Behind a servo motor's body, one part must carry the rear bearing, the resolver and the terminal box; 12,000 a year. From its front joint face, on the body's 106 mm male register 5 mm long with M5 screws at ±51.5 and ±33 mm and a 3 mm dowel at (53, -23), it holds a sliding 40 x 12 mm bearing from 31 to 43 mm back with a 1.9 mm wave washer behind, a 52.4 mm resolver rim from 50 to 60 mm, three M3 clamp screws on a 62 mm circle, and an end cover at 85 mm on M4 screws at ±33.3 and ±45 mm. The box's gasket lies 57.9 mm above the axis, with M4 screws 17 and 67 mm back at ±20.5 mm and an earth screw at (40.5, 20.5); plugs of 8.5 x 24.4 and 4.4 x 13.8 mm pass up at (33, -9.5) and (73.5, 0), the bearing brings 160 N, and 14 mm driver paths at ±46 mm stay clear.

With this many seats on one axis, I die cast the part in A380 and machine the fits, the joint faces and the box seat. Two cores meet at a 4 mm wall, and a slide forms the box seat with its two windows, 20 x 28 and 8.6 x 20 mm, so the plugs pass.

The barrel is 111 mm across at the foot. That keeps it inside the driver paths, whose nearest edge is 58 mm from the axis, and leaves a wall of about 3.4 mm at both ends of the barrel.

The bearing sits in a 48 mm hub, 4 mm thick round the ring and stiffened by six ribs. Its bore is 40.02 mm, so the ring can slide as the shaft grows. The resolver's pilot is in the same wall. Round it I turn a relief 0.3 mm deep, so each clamp bears on the resolver at one end and on the boss at the other. The four cover screws run in ribs outside the barrel, which keeps the resolver's room round and open.

The model, in build123d:

```python
"""Rear housing. z = 0 is its front joint face, the part runs back along -z, and +y is up.

Stations (..._AT) are measured from the motor's mounting face, 175 mm ahead of the joint face.
Places in the box's plan are measured from the box's middle, 42 mm behind the joint face, with x forward.
"""

import math
from build123d import *

STOCK = 0.5  # on cast faces that are machined
LEAD = 0.5  # lead-in chamfers
CAST_R = 1  # inside corners of castings
PITCH = {3: 0.5, 4: 0.7, 5: 0.8, 6: 1}
CLEAR = {3: 3.4, 4: 4.5, 5: 5.5}
FLANGE_T = 9
WEB = 4
RIB_T = 3
BODY, BODY_LEN = 114, 166
CHANNEL, CHANNEL_R, EDGE_R = 38.5, 7, 2  # corner channels for the mounting bolts
TIE_X = 51.5
TIE_Y = 33
TIE_M = 5
REGISTER_D = 106
RECESS = 5.3
DOWEL_D, DOWEL_LEN, DOWEL_IN, DOWEL_PLAY, DOWEL_XY = 3, 8, 5, 0.1, (53, -23)
FOOT_AT = -FLANGE_T - BODY_LEN
FOOT_T, REAR_LEN, REAR_D, REAR_DRAFT = 6.5, 85, 111, 0.6
EAR_X, EAR_Y, EAR_R, COVER_M, COVER_TAP = 33.3, 45, 5, 4, 10  # screw ribs
ROOM_D, BACK_ROOM_D, CORE_DRAFT = 104.4, 102.6, 1.6  # mouths of the brake room and the resolver room
WALL_AT, REAR_HUB_AT, REAR_HUB_D, REAR_RIBS = -219, -204, 48, 6  # bearing wall
PILOT_BOSS_D, CLAMP_CIRCLE, CLAMP_BOSS_W, CLAMP_BOSS_REACH, CLAMP_M, CLAMP_TAP = 60, 62, 7, 37.5, 3, 6
CLAMP_ANGLES, BRIDGE_D, BRIDGE_GAP = (30, 150, 270), 67, 0.3  # the clamps bridge a turned relief
SEAT_W, SEAT_UP, SEAT_WALL = 59.6, 57.9, 4
BOX_L = 84
BOX_R = 4
BOX_M = 4
BASE_SCREW_X = 25
BASE_SCREW_Y = 20.5
SEAT_TAP = 7.2
POWER_WINDOW, SIGNAL_WINDOW = (9, -9.5, 20, 28), (-31.5, 0, 8.6, 20)  # x, y, length, width: each passes its plugs
WINDOW_R = 3
REAR_BEARING, REAR_BEARING_AT = (17, 24.4, 40, 12), -206  # 6203-2Z C3
SLIDING_PLAY = 0.02
WAVE_HIGH = 1.9
WAVE_STOP_D = 32
WAVE_AT = REAR_BEARING_AT - REAR_BEARING[3] - WAVE_HIGH
RESOLVER_AT = -225
RESOLVER_D = 52.4
RESOLVER_RIM = 10
EARTH_X = 1.5
EARTH_M = 4
EARTH_TAP = 7.6


def slope(degrees):
    return math.tan(math.radians(degrees))


def polar(radius, degrees):
    return radius * math.cos(math.radians(degrees)), radius * math.sin(math.radians(degrees))


def four(x, y):
    return [(x, y), (-x, y), (-x, -y), (x, -y)]


def both_flanks(half):
    """A section from its corners on the +x side."""
    return half + [(-p[0], *p[1:]) for p in reversed(half)]


def outline(points, plane=Plane.XY):
    """A closed outline; a point's third number rounds that corner."""
    with BuildSketch(plane) as sketch:
        with BuildLine():
            Polyline(*[p[:2] for p in points], close=True)
        make_face()
        for x, y, radius in [p for p in points if len(p) == 3]:
            fillet(sketch.vertices().sort_by_distance((x, y, 0))[0], radius)
    return sketch.sketch


def half_section(points):
    """(radius, z) outline of a round body."""
    return outline(points, Plane.XZ)


def drafted(sketch, depth, angle, way=(0, 0, 1)):
    """An extrusion whose walls lean in by the draft angle."""
    with BuildPart() as body:
        extrude(sketch, depth, dir=way)
        walls = [f for f in body.faces() if abs(f.normal_at().dot(Vector(way))) < 0.5]
        draft(walls, Plane(sketch.faces()[0].center(), z_dir=way), angle)
    return body.part


def drill_depth(size, thread):
    return thread + 2 * PITCH[size]


def tapped(size, thread):
    """A blind tapped hole from z = 0 down: the thread, the core hole beyond it and the drill's point."""
    core, deep = (size - PITCH[size]) / 2, drill_depth(size, thread)
    with BuildPart() as hole:
        revolve(half_section([(0, 0), (size / 2, 0), (size / 2, -thread), (core, -thread), (core, -deep), (0, -deep - core * slope(20))]), Axis.Z)
    return hole.part


def drilled(d, deep):
    """A blind hole from z = 0 down, with the drill's point."""
    with BuildPart() as hole:
        revolve(half_section([(0, 0), (d / 2, 0), (d / 2, -deep), (0, -deep - d / 2 * slope(20))]), Axis.Z)
    return hole.part


def facing_back(x, y, z):
    """A place on a face that looks toward -z."""
    return Location((x, y, z), (180, 0, 0))


DOWN = (0, 0, -1)
TIES = four(TIE_X, TIE_Y)
EARS = four(EAR_X, EAR_Y)
CLAMPS = [polar(CLAMP_CIRCLE / 2, a) for a in CLAMP_ANGLES]
BASE_SCREWS = four(BASE_SCREW_X, BASE_SCREW_Y)
EARTH_SCREW = (EARTH_X, BASE_SCREW_Y)
BASE_STOPS = [*BASE_SCREWS, EARTH_SCREW]
QUARTER = [(BODY / 2, CHANNEL, EDGE_R), (CHANNEL, CHANNEL, CHANNEL_R), (CHANNEL, BODY / 2, EDGE_R)]
BODY_OUTLINE = [(a * x - b * y, b * x + a * y, r) for a, b in ((1, 0), (0, 1), (-1, 0), (0, -1)) for x, y, r in QUARTER]
BOX_IN_REAR = Plane((0, 0, -BOX_L / 2), x_dir=(0, 0, 1), z_dir=(0, 1, 0))  # the box's plan, on the rear housing's axis


def round_outline(inset):
    """The rear housing's barrel with its four screw ribs, this much smaller than at the foot."""
    with BuildSketch() as sketch:
        Circle(REAR_D / 2 - inset)
        with Locations(*EARS):
            Circle(EAR_R - inset)
        with Locations((EAR_X, 0), (-EAR_X, 0)):
            Rectangle(2 * (EAR_R - inset), 2 * EAR_Y)
        Rectangle(2 * EAR_X, EAR_Y + EAR_R - inset, align=(Align.CENTER, Align.MIN))  # the upper ribs run flat into the barrel
        fillet([v for v in sketch.vertices() if abs(math.hypot(v.X, v.Y) - REAR_D / 2 + inset) < 0.01 and abs(v.Y) > 1], CAST_R + inset)
    return sketch.sketch


def brake_room():
    """The room ahead of the bearing wall, as a plain cone."""
    wall = WALL_AT - FOOT_AT
    floor = ROOM_D / 2 + wall * slope(CORE_DRAFT)
    with BuildPart() as room:
        revolve(half_section([(0, 1), (ROOM_D / 2 + slope(CORE_DRAFT), 1), (floor, wall, 0.8), (0, wall)]), Axis.Z)
    return room.part


def resolver_room():
    wall, mouth = WALL_AT - WEB - FOOT_AT, -REAR_LEN - 1
    floor = BACK_ROOM_D / 2 - (REAR_LEN + wall) * slope(CORE_DRAFT)
    with BuildPart() as room:
        revolve(half_section([(0, mouth), (BACK_ROOM_D / 2 + slope(CORE_DRAFT), mouth), (floor, wall, 0.8), (0, wall)]), Axis.Z)
    return room.part


def windows(inset=0):
    """The ways of the leads and their plugs into the box, in its plan."""
    with BuildSketch() as sketch:
        for x, y, length, width in (POWER_WINDOW, SIGNAL_WINDOW):
            with Locations((x, y)):
                RectangleRounded(length - 2 * inset, width - 2 * inset, WINDOW_R - inset)
    return sketch.sketch


def seat_plan():
    """The box seat narrows to the rear with the barrel."""
    front, rear = SEAT_W / 2, SEAT_W / 2 - BOX_L * slope(REAR_DRAFT)
    return outline([(BOX_L / 2, front, BOX_R), (1 - BOX_L / 2, rear, BOX_R), (1 - BOX_L / 2, -rear, BOX_R), (BOX_L / 2, -front, BOX_R)])


def seat_opening():
    """Inside the seat's rim, round the bosses of the base screws and the earth screw; its corners close the lid screws' holes."""
    with BuildSketch() as sketch:
        RectangleRounded(BOX_L - 2 * SEAT_WALL - 2, SEAT_W - 2 * SEAT_WALL - 1, 4.5)
        with Locations(*[(x, y + math.copysign(3, y)) for x, y in BASE_STOPS]):
            SlotCenterToCenter(6, 2 * BOX_M + 0.6, rotation=90, mode=Mode.SUBTRACT)
        fillet([v for v in sketch.vertices() if abs(v.Y) > BASE_SCREW_Y + 1 and abs(v.X) < BASE_SCREW_X + 5], 1.5)
    return sketch.sketch


def rear_casting():
    """The rear housing as it leaves the die; z = 0 is the joint face of its foot."""
    wall, hub, stop = WALL_AT - FOOT_AT, REAR_HUB_AT - FOOT_AT, WAVE_AT - FOOT_AT + STOCK
    ledge, rim = RESOLVER_AT - FOOT_AT - STOCK, RESOLVER_AT - RESOLVER_RIM - FOOT_AT - STOCK
    bore, pilot, top = REAR_BEARING[2] / 2 - STOCK, RESOLVER_D / 2 - STOCK, BOX_IN_REAR.offset(SEAT_UP + STOCK)
    with BuildPart() as rear:
        add(drafted(outline(BODY_OUTLINE, Plane.XY.offset(STOCK)), FOOT_T + STOCK, 1, DOWN))
        add(drafted(Plane.XY.offset(-FOOT_T) * round_outline(0), REAR_LEN - FOOT_T + STOCK, REAR_DRAFT, DOWN))
        revolve(half_section([(REAR_D / 2 - 1, 1 - FOOT_T), (REAR_D / 2 + 0.9, 1 - FOOT_T), (REAR_D / 2 + 0.9, -FOOT_T), (REAR_D / 2, -FOOT_T, 0.8),
                              (REAR_D / 2 - 0.1, -FOOT_T - 2), (REAR_D / 2 - 1, -FOOT_T - 2)]), Axis.Z)  # the barrel's root
        extrude(top * seat_plan(), -20)
        x, y = SEAT_W / 2 - 0.15, EAR_Y + EAR_R - 0.05
        root = [(x + 3, y - 3), (x + 3, y), (x, y, 1.5), (x, y + 3)]  # the seat's root on the ribs
        add(drafted(outline(both_flanks(root), Plane.XY.offset(-FOOT_T)), BOX_L - 1 - BOX_R - FOOT_T, REAR_DRAFT, DOWN))
        with BuildPart(mode=Mode.SUBTRACT):  # the seat is cored down to the barrel
            add(drafted(top * seat_opening(), 12, 3, (0, -1, 0)))
            Cylinder(REAR_D / 2 - 0.5, 2 * REAR_LEN, rotation=(0, 0, -90), mode=Mode.SUBTRACT)
        extrude(top * windows(), 14, dir=(0, -1, 0), taper=3, mode=Mode.SUBTRACT)
        with Locations(*[top.location * Pos(x, y) for x, y in BASE_STOPS]):  # cored leads for the drill
            Cone(1.1, 1.45, SEAT_TAP, align=(Align.CENTER, Align.CENTER, Align.MAX), mode=Mode.SUBTRACT)
        add([brake_room(), resolver_room()], mode=Mode.SUBTRACT)
        revolve(half_section([  # bearing hub and resolver boss
            (0, hub), (REAR_HUB_D / 2, hub), (REAR_HUB_D / 2 + 0.7, wall, 1.5), (REAR_HUB_D / 2 + 4, wall), (PILOT_BOSS_D / 2 + 3, wall - WEB),
            (PILOT_BOSS_D / 2 + 0.6, wall - WEB, 1.5), (PILOT_BOSS_D / 2, rim), (0, rim)]), Axis.Z)
        flank = [(RIB_T / 2, wall + 6), (RIB_T / 2 + 0.3, wall, CAST_R), (RIB_T, wall), (RIB_T, wall - 1)]
        rib = extrude(outline(both_flanks(flank), Plane.YZ.offset(REAR_HUB_D / 2 - 0.5)), 29, dir=(1, 0, 0), mode=Mode.PRIVATE)
        with PolarLocations(0, REAR_RIBS):
            add(rib)
        with BuildSketch(Plane.XY.offset(rim)):
            with PolarLocations(CLAMP_BOSS_REACH - CLAMP_BOSS_W, len(CLAMP_ANGLES), start_angle=CLAMP_ANGLES[0]):
                SlotOverall(2 * CLAMP_BOSS_W, CLAMP_BOSS_W)
        extrude(amount=wall - WEB - rim + 1, taper=-3)
        revolve(half_section([  # cored for bearing and resolver
            (0, hub), (bore, hub), (bore - 0.7, stop, 0.6), (WAVE_STOP_D / 2 - STOCK, stop), (WAVE_STOP_D / 2 - STOCK - 0.4, wall - WEB),
            (pilot - 2.5, wall - WEB, 0.6), (pilot - 2.2, ledge), (pilot - 0.5, ledge, 0.6), (pilot, rim), (0, rim)]), Axis.Z, mode=Mode.SUBTRACT)
    return rear.part


hub, stop, ledge = REAR_HUB_AT - FOOT_AT, WAVE_AT - FOOT_AT, RESOLVER_AT - FOOT_AT
register, bore, pilot, rim = REGISTER_D / 2, (REAR_BEARING[2] + SLIDING_PLAY) / 2, RESOLVER_D / 2, ledge - RESOLVER_RIM
relief = rim + BRIDGE_GAP
with BuildPart() as rear:
    add(rear_casting())
    revolve(half_section([(0, 2), (BODY, 2), (BODY, 0), (register + LEAD, 0), (register, -LEAD), (register, -RECESS), (0, -RECESS)]), Axis.Z, mode=Mode.SUBTRACT)
    revolve(half_section([  # bearing seat and resolver pilot
        (0, hub), (bore + LEAD, hub), (bore, hub - LEAD), (bore, stop), (WAVE_STOP_D / 2, stop),
        (WAVE_STOP_D / 2, ledge), (pilot, ledge), (pilot, relief + LEAD), (pilot + LEAD, relief), (BRIDGE_D / 2 - BRIDGE_GAP, relief), (BRIDGE_D / 2, rim),
        (CLAMP_BOSS_REACH + 1, rim), (CLAMP_BOSS_REACH + 1, rim - 2), (0, rim - 2)]), Axis.Z, mode=Mode.SUBTRACT)
    split(bisect_by=Plane.XY.offset(-REAR_LEN))
    split(bisect_by=BOX_IN_REAR.offset(SEAT_UP), keep=Keep.BOTTOM)
    with Locations(*TIES):
        Hole(CLEAR[TIE_M] / 2, FOOT_T)
    with Locations(DOWEL_XY):
        add(drilled(DOWEL_D + DOWEL_PLAY, DOWEL_LEN - DOWEL_IN + 1), mode=Mode.SUBTRACT)
    with Locations(*[facing_back(x, y, -REAR_LEN) for x, y in EARS]):
        add(tapped(COVER_M, COVER_TAP), mode=Mode.SUBTRACT)
    with Locations(*[facing_back(x, y, relief) for x, y in CLAMPS]):
        add(tapped(CLAMP_M, CLAMP_TAP), mode=Mode.SUBTRACT)
    with Locations(*[BOX_IN_REAR.offset(SEAT_UP).location * Pos(x, y) for x, y in BASE_SCREWS]):
        add(tapped(BOX_M, SEAT_TAP), mode=Mode.SUBTRACT)
    with Locations(BOX_IN_REAR.offset(SEAT_UP).location * Pos(*EARTH_SCREW)):
        add(tapped(EARTH_M, EARTH_TAP), mode=Mode.SUBTRACT)

result = rear.part
```
